This is the glossy ring round the keys on top of a robot vacuum cleaner. Three indicator lamps must show through it when lit and stay hidden when off. Heights are in mm above the floor; the datum in plan is the keys' centre, with y forward.
- It lies on supports at z 79 and ends flush with the faceplate at z 81.
- The faceplate's hole has radius 104.3. Under its edge is a rebate of radius 107.3, from z 79 to 80, which can hold the ring down.
- The two half-ring keys inside have radius 28. Their flanges, radius 29.7 with tops at z 78.7, must be stopped from rising out.
- Holes of 2.6 diameter in the plate below, at (±45, 0), set its angle. The plate's top face is at z 76.6 and its underside at z 74.6.
- Lamps at (−17, 44), (0, 44) and (17, 44), each under a window of 12 by 7 mm in the plate, which is black.
- Pressed by thumbs and wiped often. 500,000 a year.

Light has to pass through a face that otherwise looks black, so the ring is smoked polycarbonate, moulded in a polished cavity. Over each lamp a pocket of 12 by 7 mm thins the 2 mm ring to 1.1 mm, which lets more light through. The black plate, with its window of the same size over each lamp, keeps the glow to that spot.

No screw or hook shows. A flange 1 mm thick runs out to radius 107 and lies in the faceplate's rebate, so the faceplate clamps the ring. The flange is hidden and also takes the gate.

The inner radius of 28.3 leaves 0.3 mm round the keys and overlaps their flanges by 1.4 mm, which keeps them in. Two pins of 2.4 mm reach down through the plate's holes and set the angle, but they are alike, so the ring also goes in half a turn round. With pockets over the lamps alone, these would then lie at y −44, and the lamps would shine dimly through the full 2 mm. So the ring has three more pockets of the same size and depth, at (−17, −44), (0, −44) and (17, −44), and is right either way round. The plate has no windows under the spare three, so they stay dark. The upper edges have a 0.5 mm chamfer.

The model, in build123d:

```python
"""Centre cap."""

from build123d import *

def sides(*points):
    """Each point on the right and on the left."""
    return [(s * x, y) for x, y in points for s in (1, -1)]


WALL = 2
DRAFT = 0.55
TOP_Z = 81
CAP_R = 104
KEY_RING_R = 28
SEAM = 0.3
LID_Z = TOP_Z - WALL  # top of the supports that the ring lies on
PLATE_Z = 74.6
CAP_PINS = sides((45, 0))
LAMPS = [(-17, 44), (0, 44), (17, 44)]
LAMP_POCKETS = [(x, s * y) for x, y in LAMPS for s in (1, -1)]  # the ring also goes in half a turn round


def rects(w, h, *points, r=0, turn=0):
    with BuildSketch() as s:
        with Locations(*(points or [(0, 0)])):
            if r:
                RectangleRounded(w, h, r, rotation=turn)
            else:
                Rectangle(w, h, rotation=turn)
    return s.sketch


def discs(d, *points):
    with BuildSketch() as s:
        with Locations(*(points or [(0, 0)])):
            Circle(d / 2)
    return s.sketch


def rings(outer, inner, *points):
    return discs(outer, *points) - discs(inner, *points)


def level(along, at):
    return {"X": Plane.YZ.offset(at), "Y": Plane.XZ.offset(-at), "Z": Plane.XY.offset(at)}[along]


def prism(sketch, start, end, along="Z", draft=None):
    """A sketch extruded from start to end. Over 3 mm it narrows by the draft; a negative draft widens it."""
    draft = DRAFT * (abs(end - start) > 3.001) if draft is None else draft
    plane = level(along, start)
    way = level(along, end).origin - plane.origin
    solids = []
    for face in sketch.faces():
        solid = Solid.extrude(plane.location * face, way)
        if draft:
            flanks = [f for f in solid.faces() if abs(f.normal_at().dot(plane.z_dir)) < 0.5]
            solid = solid.draft(flanks, Plane(plane.origin, z_dir=way), draft)
        solids.append(solid)
    return Part(solids)


def pad(sketch, root, tip, along="Z", draft=None):
    add(prism(sketch, root, tip, along, draft))


def pocket(sketch, mouth, floor, along="Z", draft=None):
    add(prism(sketch, mouth, floor, along, draft), mode=Mode.SUBTRACT)


def window(sketch, start, end, along="Z"):
    """A cut without draft, through a thin wall or for a pin."""
    pocket(sketch, start, end, along, 0)


with BuildPart() as p:
    pad(rings(2 * CAP_R, 2 * (KEY_RING_R + SEAM)), LID_Z, TOP_Z)
    chamfer(p.edges().group_by(Axis.Z)[-1], 0.5)
    pad(rings(2 * CAP_R + 6, 2 * CAP_R - 2), LID_Z, LID_Z + 1)
    pad(discs(2.4, *CAP_PINS), LID_Z, PLATE_Z)
    window(rects(12, 7, *LAMP_POCKETS, r=2), LID_Z, LID_Z + 0.9)  # the lamps glow through the smoked plastic here

result = p.part
```
